Each wheel carrier of a field tractor hangs on two upright 40 mm steel rods, and every rod is held at its lower end between a fixed half clamp and the part wanted here. From the rod's axis, with x across, y toward this part and z along the rod from the clamp's middle, the fixed half is 80 mm wide and 105 mm long, and its face lies at y −0.5. It has M6 threads, 15 mm deep, at x ±30 and z ±12.5 and ±37.5. A plate stands at x 40 beside the fixed half and ends at y 0, and a 66 mm rubber stop rests on the clamp's upper end. Peak drive force bends the rod toward this part with 1.1 kN m. Mud and washing reach it, the rods must be removable, and 480 are needed a year.

A half-round cap needs a true 40 mm seat over its full length. I turn an 80/40 mm sleeve from S355, 105 mm long, drill it, and mill it down to one half. The seat then comes from a lathe bore. The cut goes 0.5 mm past the axis, so a 1 mm gap to the fixed half lets the screws squeeze the rod.

The 80 mm outside is as wide as the fixed half, and stays 0.5 mm clear of the plate, which ends at y 0. It also gives the rubber stop a full ring to press on.

The bending moment pushes one end of the cap off with about 1.1 × 10⁶ / 70 = 16 kN. The four M6 screws at that end, at about 9 kN each, hold 36 kN. Their 12 mm counterbores end at y 18, which gives the heads flat seats on the round back and leaves 6.7 mm of wall between each screw hole and the rod.

CAD program (CadQuery, mm):

```python
"""Clamp cap."""

import cadquery as cq

CLEAR = {3: 3.4, 4: 4.5, 5: 5.5, 6: 6.6, 8: 9, 10: 11, 12: 13.5, 16: 17.5}  # clearance holes, ISO 273 medium


def grid(us, vs):
    return [(u, v) for u in us for v in vs]


GUIDE_SQUARE = 80
ROD_D = 40
CLAMP_L = 105
CLAMP_GAP = 1
CLAMP_SCREWS = grid((-30, 30), (-37.5, -12.5, 12.5, 37.5))
CLAMP_SEAT = 18


def drills(diameter, depth, points, y):
    """Cutters for holes that start at the (x, z) points at height y and go the way +Y."""
    return cq.Workplane("XZ", origin=(0, y, 0)).pushPoints(points).circle(diameter / 2).extrude(-depth)


upper_half = (
    cq.Workplane("XY")
    .box(2 * GUIDE_SQUARE, GUIDE_SQUARE, 2 * CLAMP_L, centered=(True, False, True))
    .translate((0, CLAMP_GAP / 2, 0))
)

cap = (
    cq.Workplane("XY")
    .circle(GUIDE_SQUARE / 2)
    .circle(ROD_D / 2)
    .extrude(CLAMP_L / 2, both=True)
    .intersect(upper_half)
    .cut(drills(CLEAR[6], 40, CLAMP_SCREWS, 0))
    .cut(drills(12, 40, CLAMP_SCREWS, CLAMP_SEAT))
)

result = cap
```
